- Fixed cover over the spinning disc of a seed spreader on a drone: it keeps granules from flying upward and fingers off the disc from above.
- Datum: the disc's axis; z = 0 is the underside of the spreader's housing, and the ground lies at z -100.
- It fits under a flat round part whose underside is at z -8, with 4 mm holes at x ±56. Granules drop through windows that reach 38 mm from the axis, round a 22 mm hub that ends at z -26.
- Disc: 250 mm across, 1,500 rpm. Its vanes reach z -43 out to 82 mm from the axis, then fall to z -58 at the edge. Granules must leave freely at the edge.
- Skid tubes stand 185 mm away on each side.
- Abrasive, corrosive fertiliser; hosing.
- 10,000 a year.

The disc's vanes fall toward the edge, so a shallow cone follows them. I mould it in glass-filled nylon with an even 2.5 mm wall.

The cone starts with a flat ring against the part above, open to 78 mm so that both windows are clear. It ends 262 mm across at z -54, just wider than the disc. The vanes end lower, at z -58, so granules leave under the rim without striking it. Between vanes and hood there is at least 6.5 mm, the least being at the vanes' outer tips.

Four ribs stiffen the cone. They stand on its upper side, because on the underside they would catch granules and throw them back.

Two 8 mm bosses at x ±56 have 2.8 mm pilot holes, so 3.5 mm thread-forming screws come down from above and no screw head faces the flying seed.

CAD program (build123d, mm):

```python
"""Spreader hood."""

from functools import cache
from build123d import *

DRAFT = 1.0
FINE_DRAFT = 0.6
WALL = 2.5
PILOT = {2.9: 2.3, 3.5: 2.8}
HOOD_SCREW = 56
SEAT_T = 8
HOOD_D = 262
HOOD_RIM_Z = -54
HERE = Location()
ADD, CUT, COMMON, APART = Mode.ADD, Mode.SUBTRACT, Mode.INTERSECT, Mode.PRIVATE


def outline(points, r=0):
    area = sum(a[0] * b[1] - a[1] * b[0] for a, b in zip(points, points[1:] + points[:1]))
    face = Face(Wire.make_polygon([(x, y, 0) for x, y in (points if area > 0 else points[::-1])]))
    return face.fillet_2d(r, face.vertices()) if r else face


def rect(x0, x1, y0, y1, r=0):
    return outline([(x0, y0), (x1, y0), (x1, y1), (x0, y1)], r)


def disc(d, x=0, y=0):
    return Face(Wire.make_circle(d / 2, Plane((x, y, 0))))


def around(count, start=0):
    return [Rot(0, 0, start + 360 * k / count) for k in range(count)]


def feature(solid, at, mode):
    """Adds or cuts a solid at one place, or at each of a pattern."""
    copies = [place * solid for place in (at if isinstance(at, list) else [at])]
    if mode != APART:
        add(copies, mode=mode)
    return copies[0]


def pad(sketch, z0, z1, draft=0, at=HERE, mode=ADD):
    """Extrudes a sketch from z0 to z1; with draft it narrows toward z1."""
    solid = extrude(sketch, abs(z1 - z0), dir=(0, 0, 1), taper=draft, mode=APART).solid()
    return feature(Pos(0, 0, z0) * (solid if z1 > z0 else solid.mirror(Plane.XY)), at, mode)


def pocket(sketch, z0, z1, draft=0, at=HERE):
    pad(sketch, z0, z1, draft, at, CUT)


def turned(profile, at=HERE, mode=ADD, r=0):
    """Revolves (radius, z) points about z; r rounds the corners that lie off the axis."""
    face = outline(profile)
    if r:
        face = face.fillet_2d(r, [v for v in face.vertices() if v.X > 0])
    return feature(revolve(Plane.XZ * face, Axis.Z, mode=APART).solid(), at, mode)


@cache
def make_spreader_hood():
    r, top = HOOD_D / 2, -SEAT_T
    with BuildPart() as p:
        pad(rect(46, r - 2, -1.3, 1.3), HOOD_RIM_Z, top, FINE_DRAFT, around(4))
        turned([(0, top), (HOOD_SCREW + 2, top), (r - 1, HOOD_RIM_Z + 3), (0, HOOD_RIM_Z + 3)], mode=COMMON)
        turned([(0, top), (45, top), (r - 18, HOOD_RIM_Z + 8.3), (r, HOOD_RIM_Z + 1), (0, HOOD_RIM_Z)], mode=CUT)
        turned([(39, top), (48, top), (r - 17, HOOD_RIM_Z + 9.8), (r - 2.8, HOOD_RIM_Z + 3.8), (r - 2.2, HOOD_RIM_Z + 5.5), (r - 0.3, HOOD_RIM_Z + 5.5), (r, HOOD_RIM_Z),
                (r - 18, HOOD_RIM_Z + 7.5), (47.3, top - WALL), (39.1, top - WALL)])
        pad(disc(8, HOOD_SCREW), top - 5.5, top, DRAFT, around(2))
        pad(disc(8, HOOD_SCREW), top - 5.5, top - 12, DRAFT, around(2))
        pocket(disc(PILOT[3.5], HOOD_SCREW), top, top - 10.2, at=around(2))
    return p.part


result = make_spreader_hood()
```
